We need a stop that limits a valve's hand lever to 90 degrees, metal to metal at both ends. Heights are from the valve body's top face, positions from the stem axis.

The part turns with the stem, which has an 8.9 mm square with corners trimmed to 11.92 mm diameter. It rests on a shoulder of the stem at 0.25 mm, and a snap ring, 13 mm across, sits on it at 2.25 mm. The lever's rim, 16.5 mm across, bears on its top. A fixed hardened pin, 4 mm in diameter, stands 10.5 mm to the left and reaches 2.1 mm up. From the first stop the stem turns clockwise, seen from above.

Someone may lean on the lever with 15 Nm at either stop. It is exposed to rain and mud. Volume is 20,000 a year.

A flat part at this volume suits stamping: pierce the square, then blank the outline from 2 mm strip, the height that the snap ring leaves.

The disc is 22.5 mm across. Its rim is cut back to 16.2 mm over a quarter turn plus 4 mm, the pin's width, so one shoulder meets the pin at each end after 90 degrees, plus the play on the square. The pin takes 1.4 kN (15 Nm at 10.5 mm). The shoulders' roots have a 2.3 mm radius, which cradles the 2 mm radius of the pin.

The hole is 9.1 mm square with 0.8 mm corners. At 15 Nm the stem presses on its sides with about 355 MPa, which would mark soft steel, so I use C45 hardened to 36 HRC, then tumbled and zinc plated. The thinnest web, from hole corner to cut rim, is 2 mm, as thick as the strip, which piercing needs.

The model, in build123d:

```python
"""Stop plate, as it lies at the first stop. Z = 0 is its underside, 0.25 mm above the body's top face."""

from build123d import *

PIN_D = 4
SOCKET = 9
SQUARE = SOCKET - 0.1
PLATE_D, PLATE_CUT_D, PLATE_T = 22.5, 16.2, 2
PLATE_HOLE, PLATE_HOLE_R = SQUARE + 0.2, 0.8  # the play lets the stem overrun by over 1 degree at each stop, as the valve's ball lags it by 2
PLATE_ROOT_R, PLATE_CORNER_R = 2.3, 0.4  # the shoulders cradle the pin

with BuildPart() as plate:
    with BuildSketch() as outline:
        Circle(PLATE_D / 2)
        with Locations((PIN_D / 2, PIN_D / 2)):  # a quarter of the rim, and the pin's width, is cut away
            Rectangle(PLATE_D, PLATE_D, align=Align.MAX, mode=Mode.SUBTRACT)
        Circle(PLATE_CUT_D / 2)
        for end, radius in ((0, PLATE_ROOT_R), (-1, PLATE_CORNER_R)):
            shoulders = outline.edges().filter_by(GeomType.LINE)
            fillet(shoulders.vertices().group_by(SortBy.DISTANCE)[end], radius)
        RectangleRounded(PLATE_HOLE, PLATE_HOLE, PLATE_HOLE_R, mode=Mode.SUBTRACT)
    extrude(amount=PLATE_T)

result = plate.part
```
